Front half of a dancing toy robot's left leg and boot; a rear half closes it at the leg's middle plane.

- Datum: hip axis; x outward, z up, depth forward from the middle plane.
- Hip ball: 13.6 mm radius round the hip axis, 18.5 mm deep, turns 30° against the leg.
- Hip link: a blade 9 mm wide and 8 mm thick, centred on the middle plane, leaning 25° outward. It has a 2.6 mm hole at 20 mm and a 3.15 mm hole at 27.5 mm from the axis.
- Wheel: 24 by 5 mm with a 6 mm hub, at (1.5, -54), 19 mm forward, on a headed 2.5 mm axle.
- Sole: its rim meets the boot at z = -56.5; its 2.3 mm tongue has a screw hole at (19, -49).
- Spin pedestal: 20.4 mm radius, its axis 27 mm inward of the hip.
- Pelvis: its flank rises outward from (-9.5, -20) to (-2.4, -13.5), beside the top of the shin.
- Screws: 2.3 mm thread-forming, 14 mm long at link and sole, 8 mm in the shin.
- Loads: 90 N on the boot any way, 28 N on the wheel.
- 100,000 a year.

Every screw comes from behind, so this half holds the pilots and its face stays clean. It is ABS with 1.6 mm walls, moulded front to back; one slide is needed because the wheel's slot opens sideways.

The top is hollowed to 14.1 mm radius, 0.5 mm clear of the hip ball. A screw boss clamps the link at 20 mm. A peg passes through the link's second hole, so the blade can't turn about the screw. A third screw in the shin, with a spigot across the seam, keeps the halves in line.

The wheel's slot is 6.2 mm wide and cuts through the inner half of the boot behind the toe. Two ribs from the sole's screw boss form a box with the boot's roof and carry the toe past it. The axle presses into a 2.46 mm hole, 6.4 mm deep.

V grooves in the front mark knee, shin and toe panels.

The model, in FreeCAD:

```python
"""Left leg front. The origin is on the floor under the robot's middle: the hip axis lies at x = 27, z = 66, and the front is toward -y."""

import FreeCAD as App
import Part
from FreeCAD import Vector
import math

FRONT = -1  # the front's side of the seam, which is the plane y = 0
WALL = 1.6
DRAFT, PIN_DRAFT = 1.0, 0.7
LEAD = 0.4  # the chamfer that leads a pin, journal or spigot into its hole
FAR = 50  # beyond the skin, front or back
HIP = (27, 66)
AXLE = (28.5, 12)
SHIN = ((2.7, 2.7), (28, 17, 16.8, 16.8, 39.9), (36, 17.1, 17, 17, 39.3), (44, 16, 16.4, 16.4, 37.9), (52, 14.6, 15.3, 15.3, 36.5),
        (58, 13.2, 13.8, 13.8, 35.3), (64, 11, 11.3, 11.3, 33.8), (70, 7.5, 7, 7, 32))
BOOT = ((2.7, 3.4), (8, 20, 39.8, 35.5, 42), (13, 19.7, 39.8, 35.3, 41.8), (18, 18.6, 38.6, 34, 41.2), (22.3, 17, 34.3, 30.3, 40.5),
        (25.3, 15.3, 27, 24.3, 39.9), (27, 13.4, 18.5, 17.2, 39.6), (27.6, 12, 11, 10.5, 39.5))
ANKLE = ((2.7, 2.7), (20, 14.2, 14.2, 14.2, 39.7), (27, 14.5, 14.5, 14.5, 39.6), (34, 14.7, 14.6, 14.6, 39.5))
HIP_R = 13.6
SHIN_Z = 30.5
BOOT_Z = 9.5
KNEE_LINE = ((46.8, 29.8), (46.8, 36.5, 4), (44.6, 40, 4), (44.9, 46.5, 4.5), (31.3, 46.5, 4.5), (31.6, 40, 4), (29.3, 36.5, 4), (29.3, 29.8))
SHIN_LINES = (((43, 61), (46.5, 53.5, 20), (50.6, 45.5, 2), (50.2, 42.5, 3), (52.4, 29.8)), ((25, 48.5), (25.2, 42, 10), (26.3, 29.8)))
TOE_LINE = ((27.2, 20.4), (32, 18.6, 14), (51, 18.6, 14), (55.8, 20.4))
KNEE_DISC, KNEE_DISC_R, KNEE_DISC_TILT = (50, 51), 7, 21
TONGUE_T = 2.4
WHEEL_D = 24
WHEEL_W = 5
WHEEL_Y = -19
AXLE_PIN_D = 2.5
PILOT = 1.8
BOSS_D = 5
SPIGOT = 0.9  # how far a boss enters its mate
PEG_D = 3
LEG_SCREWS = ((49.5, 35.5), (46, 17))  # shin, sole
BLADE_T = 8
BLADE_W = 9
HIP_LEAN = 25
HIP_SCREW_AT = 20
HIP_PEG_AT = 27.5


def tan(degrees):
    return math.tan(math.radians(degrees))


def polar(centre, radius, degrees):
    return centre[0] + radius * math.cos(math.radians(degrees)), centre[1] + radius * math.sin(math.radians(degrees))


def at(spot, y):
    return Vector(spot[0], y, spot[1])


def oblong(x0, z0, x1, z1, r=0):
    return (x0, z0, r), (x1, z0, r), (x1, z1, r), (x0, z1, r)


def turned(outline, centre, degrees):
    """An outline drawn about (0, 0), turned and moved to centre."""
    return tuple((*polar(centre, math.hypot(*p[:2]), degrees + math.degrees(math.atan2(p[1], p[0]))), *p[2:]) for p in outline)


def path(outline, grow=0.0):
    """Lines (two points) and arcs (three) round an outline of corners (x, z, radius), grown outward."""
    points = [Vector(p[0], p[1], 0) for p in outline]
    hand = math.copysign(1, sum(a.cross(b).z for a, b in zip(points, points[1:] + points[:1])))
    corners = []
    for k, p in enumerate(points):
        u, v = (p - points[k - 1]).normalize(), (points[(k + 1) % len(points)] - p).normalize()
        turn = math.atan2(u.cross(v).z, u.dot(v))
        out = Vector(u.y + v.y, -u.x - v.x, 0).normalize() * hand
        p, r = p + out * (grow / math.cos(turn / 2)), outline[k][2] if len(outline[k]) > 2 else 0
        if r:
            r = max(r + grow * math.copysign(1, turn * hand), 0.15)
            leg = r * math.tan(abs(turn) / 2)
            corners.append([p - u * leg, p + (v - u).normalize() * (r / math.cos(turn / 2) - r), p + v * leg])
        else:
            corners.append([p])
    runs = []
    for corner, following in zip(corners, corners[1:] + corners[:1]):
        runs += [corner] * (len(corner) > 1) + [[corner[-1], following[0]]]
    return [[(p.x, p.y) for p in run] for run in runs]


def drawn(runs, y=0):
    """The edges of a path's lines and arcs."""
    return [(Part.LineSegment if len(run) == 2 else Part.Arc)(*[at(p, y) for p in run]).toShape() for run in runs]


def contour(outline, y, grow=0.0):
    return Part.Wire(drawn(path(outline, grow), y))


def prism(outline, y0, y1, grow=0.0, draft=DRAFT):
    """An outline in the x-z plane drawn out from y0 to y1; it narrows on the way by the draft."""
    if not draft:
        return Part.Face(contour(outline, y0, grow)).extrude(Vector(0, y1 - y0, 0))
    return Part.makeLoft([contour(outline, y0, grow), contour(outline, y1, grow - abs(y1 - y0) * tan(draft))], True, True)


def post(spot, d, y0, y1, draft=PIN_DRAFT):
    """A round post or core pin along y, d across at y0; it narrows toward y1 by the draft."""
    length = abs(y1 - y0)
    shank = Part.makeCone(d / 2, d / 2 - length * tan(draft), length) if draft else Part.makeCylinder(d / 2, length)
    x_dir, z_dir = Vector(0.6, 0, 0.8), Vector(0, math.copysign(1, y1 - y0), 0)
    shank.Placement = App.Placement(at(spot, y0), App.Rotation(x_dir, z_dir.cross(x_dir), z_dir, "ZXY"))
    return shank


def nosed(spot, d, y0, y1, draft=PIN_DRAFT, lead=LEAD):
    """A post whose tip at y1 is chamfered."""
    shank = post(spot, d, y0, y1, draft)
    return shank.makeChamfer(lead, [e for e in shank.Edges if abs(e.CenterOfMass.y - y1) < 1e-5])


def spun(profile, grow=0.0):
    """A profile of corners (r, z, radius), first and last on the axis, turned about z on the front's side of the seam."""
    runs = path(profile, grow)[:-1]
    runs[0][0], runs[-1][-1] = (0, runs[0][0][1]), (0, runs[-1][-1][1])
    rim = Part.Wire(drawn([*runs, (runs[-1][-1], runs[0][0])]))
    return Part.Face(rim).revolve(Vector(0, 0, 0), Vector(0, 0, FRONT), 180)


def sewn(faces):
    """The solid that a closed set of faces bounds."""
    skin = Part.makeCompound(faces)
    skin.sewShape()
    shell = skin.Shells[0]
    solid = Part.Solid(shell)
    if solid.Volume < 0:
        shell.reverse()
        solid = Part.Solid(shell)
    return solid


def sections(shape, inset, count=22):
    """Even sections (z, x0, x1, depth, lean) on a fair curve through a smooth body's rows, moved inward by inset."""
    rows = [(z, half_width - x, half_width + x, front) for z, half_width, front, rear, x in shape[1:]]
    steps = [math.hypot(b[0] - a[0], max(abs(v - u) for u, v in zip(a[1:], b[1:]))) for a, b in zip(rows, rows[1:])]
    rates = [[(v - u) / h for u, v in zip(a, b)] for a, b, h in zip(rows, rows[1:], steps)]
    inner = [[(p * k + q * h) / (h + k) for p, q in zip(a, b)] for a, b, h, k in zip(rates, rates[1:], steps, steps[1:])]
    slopes = [[1.5 * p - 0.5 * q for p, q in zip(rates[0], inner[0])], *inner, [1.5 * p - 0.5 * q for p, q in zip(rates[-1], inner[-1])]]
    out = []
    for i in range(count):
        s, k = i * sum(steps) / (count - 1), 0
        while k < len(steps) - 1 and s > steps[k]:
            s, k = s - steps[k], k + 1
        t, h = s / steps[k], steps[k]
        ends = list(zip(rows[k], rows[k + 1], slopes[k], slopes[k + 1]))
        z, *reach = [(1 + 2 * t) * (1 - t) ** 2 * a + t * (1 - t) ** 2 * h * p + t * t * (3 - 2 * t) * b + t * t * (t - 1) * h * q
                     for a, b, p, q in ends]
        rise, *spread = [6 * t * (1 - t) * (b - a) / h + (1 - t) * (1 - 3 * t) * p + t * (3 * t - 2) * q for a, b, p, q in ends]
        slants = [v / rise for v in spread]
        mean = sum(slants) / 3
        shift = inset * mean / math.hypot(1, mean)
        left, right, depth = (v + m * shift - inset * math.hypot(1, m) for v, m in zip(reach, slants))
        out.append((z + shift, -left, right, depth, tan(1.5) * depth * min(math.hypot(1, slants[1]), 4)))
    return out


def spline(points, start, end):
    """A smooth cubic curve that passes the points at the parameters 0, 1, 2 and so on, with these derivatives at its ends."""
    last = len(points) - 1
    weights, terms = [0.0], [start]
    for k in range(1, last):
        weights.append(1 / (4 - weights[-1]))
        terms.append(((points[k + 1] - points[k - 1]) * 3 - terms[-1]) * weights[-1])
    slopes = [end]
    for weight, term in zip(reversed(weights), reversed(terms)):
        slopes = [term - slopes[0] * weight, *slopes]
    after = [p + v * (1 / 3) for p, v in zip(points, slopes)]
    before = [p - v * (1 / 3) for p, v in zip(points, slopes)]
    poles = [points[0], after[0], *[after[k] * 2 - before[k + 1] for k in range(1, last)], before[-1], points[-1]]
    curve = Part.BSplineCurve()
    curve.buildFromPolesMultsKnots(poles, [4] + [1] * (last - 1) + [4], [float(k) for k in range(last + 1)], False, 3)
    return curve.toShape()


def half_section(z, x0, x1, depth, lean, full):
    """A curve from seam to seam, between an ellipse (full = 2) and a box; it leans in from the seam for draft."""
    points = []
    for k in range(11):
        c, s = math.cos(k * math.pi / 10), abs(math.sin(k * math.pi / 10)) * (k < 10)
        size = (abs(c) ** full + s ** full) ** (1 / full)
        points.append(Vector((x0 + x1) / 2 + ((x1 - x0) / 2 - lean * s / size) * c / size, FRONT * depth * s / size, z))
    return spline(points, *[Vector(-lean, way * FRONT * depth, 0) * (math.pi / 10) for way in (1, -1)])


def hull(shape, inset=0.0):
    """The front half of a smooth body, with its skin moved inward by inset."""
    wires = [Part.Wire([half_section(*row, shape[0][0])]) for row in sections(shape, inset)]
    skin = Part.makeLoft(wires, False, False, False, 8).Faces[0]
    edges = sorted(skin.Edges, key=lambda e: e.CenterOfMass.z)
    chords = [Part.LineSegment(e.Vertexes[0].Point, e.Vertexes[-1].Point).toShape() for e in (edges[0], edges[3])]
    flats = [Part.Face(Part.Wire(rim)) for rim in ([edges[0], chords[0]], [edges[3], chords[1]], [edges[1], chords[0], edges[2], chords[1]])]
    return sewn([skin, *flats])


def skin_y(shape, spot, inset=0.0):
    """Where a smooth body's skin lies at (x, z)."""
    rows, full = sections(shape, inset, 90), shape[0][0]
    a, b = next((two for two in zip(rows, rows[1:]) if two[1][0] >= spot[1]), rows[-2:])
    t = min(max((spot[1] - a[0]) / (b[0] - a[0]), 0), 1)
    _, x0, x1, depth, lean = (u + (v - u) * t for u, v in zip(a, b))
    share = 1
    for _ in range(3):
        share = max(1 - abs((2 * spot[0] - x0 - x1) / (x1 - x0 - 2 * lean * share)) ** full, 0.01) ** (1 / full)
    return FRONT * depth * share


def boss(spot, y, d=BOSS_D):
    """A boss that is d across at its tip y and grows toward the front wall."""
    return post(spot, d + 2 * abs(FRONT * FAR - y) * tan(PIN_DRAFT), FRONT * FAR, y)


def spigot(spot):
    """The tip of a front half's boss, which enters its mate across the seam."""
    return nosed(spot, BOSS_D - 0.05, -1, SPIGOT, 0, 0.3)


def pilot(spot, y0, y1, d=PILOT):
    """The cored hole of a thread-forming screw, from its mouth at y0."""
    return post(spot, d + 0.1, y0, y1, 0.6)


def vee(shape, line, inset=0.0, width=1.3, depth=0.6):
    """A cutter for a panel line: a V that follows an open line of corners over a smooth body's front."""
    track = drawn(path(line)[:-1])
    length = sum(e.Length for e in track)
    count = round(length / 1.5)
    rails = [[], [], []]
    for k in range(count + 1):
        s, i = k * length / count, 0
        while i < len(track) - 1 and s > track[i].Length:
            s, i = s - track[i].Length, i + 1
        first, last = track[i].ParameterRange
        u = first + (last - first) * s / track[i].Length
        p, across = track[i].valueAt(u), track[i].tangentAt(u).cross(Vector(0, 1, 0))
        for rail, q, level in zip(rails, (p - across * width, p, p + across * width), (-depth, depth, -depth)):
            rail.append(at((q.x, q.z), skin_y(shape, (q.x, q.z), inset + level)))
    curves = []
    for rail in rails:
        curve = Part.BSplineCurve()
        curve.interpolate(Points=rail, Parameters=[float(k) for k in range(count + 1)])
        curves.append(curve)
    flanks = [a.makeRuledSurface(b).toShape() for a, b in zip(curves, curves[1:] + curves[:1])]
    caps = [Part.Face(Part.makePolygon([rail[k] for rail in rails] + [rails[0][k]])) for k in (0, -1)]
    return sewn(flanks + caps)


def above(z, draft=DRAFT):
    """All that lies over a ledge at z, which rises away from the seam for draft."""
    return prism(oblong(-80, z, 80, 230), -FRONT, FRONT * FAR, tan(draft), draft)


def along_link(pivot, lean, distance):
    return polar(pivot, distance, lean - 90)


def blade_slot(pivot, lean, length):
    """The room for a link's blade where it enters a limb."""
    return prism(turned(oblong(-BLADE_W / 2 - 0.1, -length, BLADE_W / 2 + 0.1, 0), pivot, lean), -BLADE_T / 2, BLADE_T / 2, draft=0)


def saddle(pivot, radius):
    """A limb's top is hollowed to this radius round its ball."""
    return boss(pivot, -FRONT, 2 * radius)


def knee_disc(inset):
    profile = ((0, -4), (KNEE_DISC_R + 0.3, -4), (KNEE_DISC_R, 4.2, 1.9), (0, 4.8))
    disc = spun(profile, -inset)
    return disc.rotated(Vector(0, 0, 0), Vector(0, 1, 0), 90 - KNEE_DISC_TILT).translated(at(KNEE_DISC, 0))


def leg_forms(depth):
    form = hull(SHIN, depth).common(above(SHIN_Z + depth))
    form = form.cut(saddle(HIP, HIP_R + 0.5 + depth))
    form = form.cut(prism(((15, 42), (29, 54.5), (15, 70)), FRONT * FAR, -FRONT, depth + 0.45, 0.5))  # clears the pelvis
    for body in (knee_disc(depth), hull(ANKLE, depth), hull(BOOT, depth)):
        form = form.fuse(body)
    return form.removeSplitter()


def wheel_slot(y):
    """The way of a wheel through boot and sole, open toward the other foot."""
    r = WHEEL_D / 2 + 0.6
    return prism(((0, -2), (AXLE[0] + r, -2), (AXLE[0] + r, AXLE[1] + r, r), (0, AXLE[1] + r)), y - WHEEL_W / 2 - 0.6, y + WHEEL_W / 2 + 0.6, draft=0)


def axle_seat():
    """Where a wheel's hub meets the boss that holds its axle."""
    return WHEEL_Y + FRONT * (WHEEL_W / 2 + 0.7)


upper, locator = along_link(HIP, HIP_LEAN, HIP_SCREW_AT), along_link(HIP, HIP_LEAN, HIP_PEG_AT)
shin_screw, sole_screw = LEG_SCREWS

room = leg_forms(WALL)
room = room.cut([boss(upper, FRONT * BLADE_T / 2), boss(sole_screw, FRONT * TONGUE_T / 2), boss(shin_screw, -FRONT),
                 boss(AXLE, axle_seat(), 5.2)])
room = room.cut(boss(locator, FRONT * BLADE_T / 2, 3.9))
# two ribs make a box with the roof, which carries toe or heel and its axle past the wheel's slot
room = room.cut([prism(turned(oblong(0, across - 0.5, length, across + 0.5), sole_screw, angle), FRONT * FAR, FRONT * 7, 0.4, 0.55)
                 for across, length, angle in ((0, 13, 90), (1.3, 18, 140))])
webs = (oblong(-0.5, -HIP_PEG_AT, 0.5, -HIP_R),
        oblong(-5.5, -HIP_PEG_AT - 0.5, 5.5, 0.5 - HIP_PEG_AT))  # steady the link's bosses
room = room.cut([prism(turned(web, HIP, HIP_LEAN), -20, -BLADE_T / 2 - 0.3, 0.18, 0.55) for web in webs])

half = leg_forms(0)
half = half.cut([vee(SHIN, line, width=0.8) for line in (KNEE_LINE, *SHIN_LINES)] + [vee(BOOT, TOE_LINE, width=0.8)])
half = half.cut(room)
half = half.common(above(BOOT_Z, 0.5))
half = half.cut([blade_slot(HIP, HIP_LEAN, 17.5), wheel_slot(WHEEL_Y)])
half = half.cut(post(AXLE, AXLE_PIN_D - 0.04, axle_seat(), axle_seat() + FRONT * 6.4, 0))
half = half.fuse([spigot(shin_screw), nosed(locator, PEG_D + 0.1, -BLADE_T / 2 - 0.5, BLADE_T / 2 + 2)])
half = half.cut([pilot(s, SPIGOT, skin_y(SHIN, s, WALL + 0.5)) for s in (upper, shin_screw)] + [pilot(sole_screw, 0, -17)])

result = half.removeSplitter()
Part.show(result)
```
